Needed 200,000 times a year: the innermost member of a telescoping stool's column, which carries the seat and passes 1,000 N to the ring around it, outdoors. From this part's foot, the seat's wall stands at 52.5 mm on a radius of 82.7 to 85.2 mm, with six bosses for 3.5 mm screws at 75 mm radius from 0° and two 7 mm spigots, 4 mm long, at 90° and 270°; the seat's turning parts need the space within 57 mm radius. The outer ring has a 2.8 mm wall, a bore of 87.3 mm radius at its foot with a 1° upward taper, and 18 pockets for 6.6 mm pins, 6.5 mm above this part's foot when open, in threes 24 mm apart about 30°, 90° and so on, turned 2.9° clockwise, five parallel to each of +x and −x and four to each of +y and −y; their roofs are 8.8 mm above the pins' centres, and the pins enter by grooves of 89.0 mm radius and must then catch on the bridges there.

The seat's wall stands directly on this part's 2.8 mm wall, so the screws only hold the two together. A flange of the same thickness runs in to 67 mm radius, clear of the turning parts. It has six 4 mm screw holes and two 7.5 mm holes for the spigots, which key the seat.

Each pin carries 1,000 / 18 = 56 N. It reaches 89.4 mm radius at the foot, so it snaps 0.4 mm past the groove and then cannot fall back out. A ramp on its tail leads it over the bridge. The tail's top, 6.2 mm above the pin's centre, limits the lift in the pocket to 2.6 mm.

The part is injection moulded in PP, with four slides for the four directions of the pins. Its 1° taper matches the outer ring's bore. Two V-notches in the foot, on the x axis, show the assembler which way round it goes.

The part in CadQuery (millimetres):

```python
"""Sleeve. The innermost ring: plain, with a flange for the seat."""

from math import asin, cos, degrees, radians, sin, tan
import cadquery as cq

GROUPS = 6
SLEEVE_R, STEP = 85.4, 4.7  # outside of the wall at a ring's foot, and what each next ring adds; this part's wall stands RIB further out
PITCH = 46.5
CONE = tan(radians(1))
WALL = 2.8
RIB = 0.7
SLOT_PITCH, SHIFT = 24, 9  # from slot to slot, and from a pocket to its slot
PIN_D = 6.6
PIN_Z, TAIL_W, TAIL_H = 6.5, 3.6, 6.2
GROOVE, SNAP, SLEEVE_SNAP = 1.7, 0.7, 0.4  # pins enter by grooves behind the bridges at the slots' feet and snap over what is left, less on the stiff sleeve
TAIL_LEAD = 1.1
TAIL_RAMP = 3
INDEX_W, INDEX_H = 8, 3  # V-notches in a ring's foot, in line with those of the next ring once the pins are in their pockets; a ring goes in turned by twist(n) from there
SLEEVE_H, FLANGE_R = 52.5, 68
POCKET_Z = PIN_Z + PITCH
CELLS = (-SLOT_PITCH, 0, SLOT_PITCH)
SLIDES = ((0, (-60, SLOT_PITCH / 2), (30, 0)), (90, (-60, 0), (30, SLOT_PITCH / 2)))
REACH = 16
SEAT_R = 128
SCREWS = 6
SCREW_AT = 75
SCREW_HOLE = 4
BOSS_D = 7.5


def radius(n):
    return SLEEVE_R + n * STEP


def bearing(n):
    """The radius at which ring n carries the pins of the ring inside it."""
    return radius(n) - CONE * POCKET_Z - 1


def twist(n):
    """Degrees that ring n turns in the next ring, from the pockets to the slots."""
    return round(degrees(SHIFT / bearing(n + 1)), 1)


def turned(*points, lean=0):
    """A solid of revolution through (r, z) points; it narrows upward by lean."""
    profile = [(r - lean * z, z) for r, z in points]
    return cq.Workplane("XZ").polyline(profile).close().revolve(360, (0, 0, 0), (0, 1, 0))


def angle_of(n, group, x):
    """Degrees round ring n to a place x from the middle of a group."""
    return group + degrees(asin(x / bearing(n)))


def across(n, angle):
    return bearing(n) * sin(radians(angle))


def groups(slide):
    return [a for a in (k * 360 / GROUPS - slide[0] for k in range(GROUPS // -2, GROUPS // 2)) if slide[1][0] <= a <= slide[2][0]]


def pockets(n, slide):
    return [angle_of(n, a, x) - twist(n - 1) / 2 for a in groups(slide) for x in CELLS if slide[1] < (a, x) < slide[2]]


def slant(angle):
    """Pins and pockets that lie well aslant are narrowed, so that they still look round on the wall."""
    return cos(radians(angle)) if abs(angle) > 25 else 1


def punch(n, angle, z):
    """A pin's outline at the wall of ring n, carried along the slide; it is short, and its draft is left off."""
    start = (across(n, angle), REACH - bearing(n) * cos(radians(angle)), z)
    narrow = slant(angle)
    pin = cq.Workplane("XZ", origin=start)
    if narrow < 1:
        pin = pin.slot2D(PIN_D, PIN_D * narrow, 90)
    else:
        pin = pin.circle(PIN_D / 2)
    tail = (
        cq.Workplane("XZ", origin=start)
        .center(0, TAIL_H / 2)
        .slot2D(TAIL_H, TAIL_W * narrow, 90)
        .extrude(2 * REACH)
    )
    return pin.extrude(2 * REACH).union(tail)


def pins(n, slide):
    """Round pins that go right through the next ring. A tail's ramp leads over the bridge; its square top stops on the roof."""
    root, top = radius(n) - 0.3, PIN_Z + TAIL_H + 0.1
    tip = radius(n + 1) - WALL + GROOVE + (SNAP if n else SLEEVE_SNAP)
    ramp = turned((root, 0), (tip, 0), (tip, top - TAIL_RAMP), (tip - TAIL_LEAD, top), (root, top), lean=CONE)
    return [punch(n + 1, a, PIN_Z).intersect(ramp) for a in pockets(n + 1, slide)]


def index_notches():
    """On +x and -x: a ring fits the next in two of the six positions."""
    return (
        cq.Workplane("YZ")
        .polyline([(-INDEX_W / 2, 0), (INDEX_W / 2, 0), (0, INDEX_H)])
        .close()
        .extrude(SEAT_R, both=True)
    )


def all_round(feature, n):
    """The solids of a feature of ring n, for all four slides."""
    return [
        solid.rotate((0, 0, 0), (0, 0, 1), slide[0] + half)
        for slide in SLIDES
        for solid in feature(n, slide)
        for half in (0, 180)
    ]


r = radius(0) + RIB
sleeve = turned((r - WALL, 0), (r, 0), (r, SLEEVE_H), (FLANGE_R, SLEEVE_H), (FLANGE_R, SLEEVE_H - WALL), (r - WALL, SLEEVE_H - WALL), lean=CONE)
for pin in all_round(pins, 0):
    sleeve = sleeve.union(pin)
sleeve = sleeve.cut(index_notches())

top_plane = cq.Workplane("XY", origin=(0, 0, SLEEVE_H))
screw_holes = top_plane.polarArray(SCREW_AT, 0, 360, SCREWS).circle(SCREW_HOLE / 2).extrude(-2 * WALL)
boss_holes = top_plane.polarArray(SCREW_AT, 90, 360, 2).circle(BOSS_D / 2).extrude(-2 * WALL)

result = sleeve.cut(screw_holes).cut(boss_holes)
```
